The front bearing of a servo motor locates the rotor endways, and this part holds the bearing's outer ring in its housing.

- Bearing: 62 mm outside diameter. Its outer ring reaches in to 55 mm; the seal and inner ring inside that must not be touched.
- The ring's face stands 0.2 mm proud of the housing boss round it.
- The boss has four M4 threads, 8.5 mm deep, on a 72 mm circle, 90° apart.
- A load of 490 N pushes the bearing out of its seat toward this part.
- 6 mm behind the bearing's face turns the rotor, 79.8 mm across. Nothing may reach it, screw heads included.
- Winding insulation surrounds the place at a diameter of 81.4 mm.
- Dry, warm air inside the motor. 6,000 a year.

A flat ring is enough, because the bearing stands 0.2 mm proud: the screws pull the ring against the bearing before it can meet the boss, so the outer ring is always clamped.

It is blanked from 3 mm mild steel S235, drilled in a jig and zinc plated. The bore is 55 mm, so it bears on the outer ring's full face and leaves the seal free. The outside is 80 mm. That leaves 1.75 mm of metal outside the 4.5 mm screw holes, and 0.7 mm to the winding's insulation all round.

Thickness is set by the turning rotor. With M4 button heads of 2.2 mm, the stack is 5.2 mm high and keeps 0.8 mm clear; cap heads of 4 mm would touch. The axial load of 490 N comes to about 123 N a screw, which is little for M4.

The part in CadQuery (millimetres):

```python
"""Bearing keeper."""

import cadquery as cq

clear = {2.5: 2.9, 3: 3.4, 4: 4.5, 5: 5.5}
keeper_d, keeper_bore, keeper_t = 80, 55, 3
keeper_screw_r = 36

result = (
    cq.Workplane("XY")
    .circle(keeper_d / 2)
    .circle(keeper_bore / 2)
    .extrude(keeper_t)
    .faces(">Z")
    .workplane(origin=(0, 0, keeper_t))
    .polarArray(keeper_screw_r, 0, 360, 4)
    .hole(clear[4])
)
```
